When a grilling basket is turned over, two of these lengthwise pieces keep the food from falling through its lid, and one of them may carry all 3 N of it over the fire. The lid's outline is 3 mm wire, 47 mm wide between axes; measured from the axis of its front wire, it lies in one plane as far as 255 mm, then bends upward, and two cross bars of 2.5 mm wire lie on it at 39 and 239 mm, with their axes 2.5 mm above that plane. The piece must be welded to the underside of both bars and to the top of the front wire, and reach to about 270 mm, some 10 mm short of the trough's end. The yearly need is 400,000.

The piece has to pass under the bars yet over the front wire. A straight wire under the bars would run into the front wire, so this one has a slight crank. From 35 mm back it rises 2.25 mm to the front wire, a slope of under 4°, and the rest is straight.

It is 2.5 mm S355 wire, bent on a CNC bender with a 4 mm centre-line radius. With all 3 N midway between the bars, 200 mm apart, the stress is 3 × 200 / 4 / 1.53 mm³ = 98 MPa, against a yield of 355 MPa cold and about 165 MPa at 600 °C, when the wire glows dull red.

The front end stops 1.5 mm past the front wire's axis, flush with its outer face, so it crosses the wire fully for the weld and doesn't stick out. The rear end runs free to 271 mm, 32 mm beyond the last bar. Both ends are chamfered 0.3 mm, since hands pass there when the lid is opened.

CAD program (OpenSCAD, mm):

```openscad
/*
Lid rail.

x = 0 is the axis of the lid's front wire, the nose wire; z = 0 is the axis of the
rail's straight length, 0.25 mm above the plane of the lid's outline.
*/

$fn = 96;

WIRE_D = 2.5;
BEND_R = 4;
DEBURR = 0.3;
SET_DOWN = 0.25;  // crossed wires sink a tenth of their diameter into each other in the weld
ON_WIRE = WIRE_D - SET_DOWN;
MIDDLE_X = 143;
RAIL_LENGTH = 256;
CRANK_X = 35;  // from here the lid rails rise on to the nose wire
OVERHANG = 1.5;
eps = 0.01;

rise = ON_WIRE / CRANK_X;
slope = atan(rise);
start_z = (CRANK_X + OVERHANG) * rise;
bend = BEND_R * tan(slope / 2);  // from the corner to each end of the bend

// Straight wire along +z, deburred at its far end and sunk by eps into the bend.
module leg(length) {
    rotate_extrude()
        polygon([
            [0, -eps],
            [WIRE_D / 2, -eps],
            [WIRE_D / 2, length - DEBURR],
            [WIRE_D / 2 - DEBURR, length],
            [0, length]
        ]);
}

module lid_rail() {
    // the rise on to the nose wire
    translate([CRANK_X - bend * cos(slope), 0, bend * sin(slope)])
        rotate([0, slope - 90, 0])
            leg(norm([CRANK_X + OVERHANG, start_z]) - bend);

    // the bend
    translate([CRANK_X + bend, 0, BEND_R])
        rotate([90, 0, 0])
            rotate([0, 0, -90 - slope])
                rotate_extrude(angle = slope)
                    translate([BEND_R, 0])
                        circle(d = WIRE_D);

    // the straight length
    translate([CRANK_X + bend, 0, 0])
        rotate([0, 90, 0])
            leg(MIDDLE_X + RAIL_LENGTH / 2 - CRANK_X - bend);
}

lid_rail();
```
